Three copper bars, 50 x 10 mm and 560 mm long, run level above each other through a switchgear cabinet at a pitch of 75 mm. Two braces, 185 mm each side of the bars' middle, hold them off an earthed steel plate. Design the brace.

- The bars' backs stand 40 mm in front of the plate.
- Four M8 bolts pass through the plate in an upright line, 37.5 and 112.5 mm above and below the middle bar's centre.
- A flat insulating cap, 10 mm thick, goes on in front under the same bolts and must clamp the bars.
- The last 80 mm of each bar are kept free for joints to the next cabinet.

A short circuit peaks at 52.5 kA and drives the bars apart, up and down. The bars are at 380 V; bolts and plate are earthed. Clearance is at least 5.5 mm, creepage 6.3 mm. Two per cabinet, 800 a year.

Short-circuit force sets this part. Each bar is pushed with 0.2 × 52.5² × 560 / 75 = 4.1 kN, of which one brace takes 2.06 kN. The force runs along the bar's height, so each bar sits in a seat with solid material above and below it. The weakest is the outer shoulder, 22.8 x 25 mm less its bolt hole: 2060 / 506 = 4.1 MPa in shear.

GPO-3 laminate insulates, resists tracking and is strong enough for this. The block, 25 x 246 x 49.5 mm, is sawn from slab, and its three seats are milled. At 800 a year that avoids a mould.

The seats are 50.4 mm high for 50 mm bars and only 9.5 mm deep for their 10 mm thickness. The cap thus bears on copper and clamps it, rather than closing on the brace.

Each bolt's centre is 12.5 mm from the nearest bar's edge, which leaves 8.5 mm from copper to bolt. At 25 mm wide, the brace stays clear of the joints at the bars' ends.

The part in FreeCAD (millimetres):

```python
"""Bus brace, laid on its back: x runs along the bars, y up, z forward from the plate's face.
The origin is level with the middle bar's centre, which is BUS_Z above the floor that the cabinet stands on."""

import FreeCAD as App
import Part
from FreeCAD import Vector

CLEAR = {3: 3.4, 4: 4.5, 5: 5.5, 6: 6.6, 8: 9, 10: 11, 12: 13.5}  # clearance holes, ISO 273
INSULATOR_H = 40
BUS_W = 50
BUS_T = 10
BUS_Z, BUS_PITCH = 2310, 75
BUS_ZS = [BUS_Z - k * BUS_PITCH for k in (-1, 0, 1)]
BRACE_W = 25
BRACE_H = 246
BRACE_D, BRACE_SEAT = INSULATOR_H + BUS_T - 0.5, BUS_W + 0.4  # the cap bears on the bars
BRACE_BOLTS = [BUS_PITCH * k for k in (-1.5, -0.5, 0.5, 1.5)]

brace = Part.makeBox(BRACE_W, BRACE_H, BRACE_D, Vector(-BRACE_W / 2, -BRACE_H / 2, 0))
seats = [
    Part.makeBox(BRACE_W + 2, BRACE_SEAT, BUS_T,
                 Vector(-BRACE_W / 2 - 1, z - BUS_Z - BRACE_SEAT / 2, INSULATOR_H))
    for z in BUS_ZS
]
holes = [
    Part.makeCylinder(CLEAR[8] / 2, INSULATOR_H + BUS_T + 1, Vector(0, y, -1))
    for y in BRACE_BOLTS
]
brace = brace.cut(seats + holes).removeSplitter()

result = brace
Part.show(result)
```
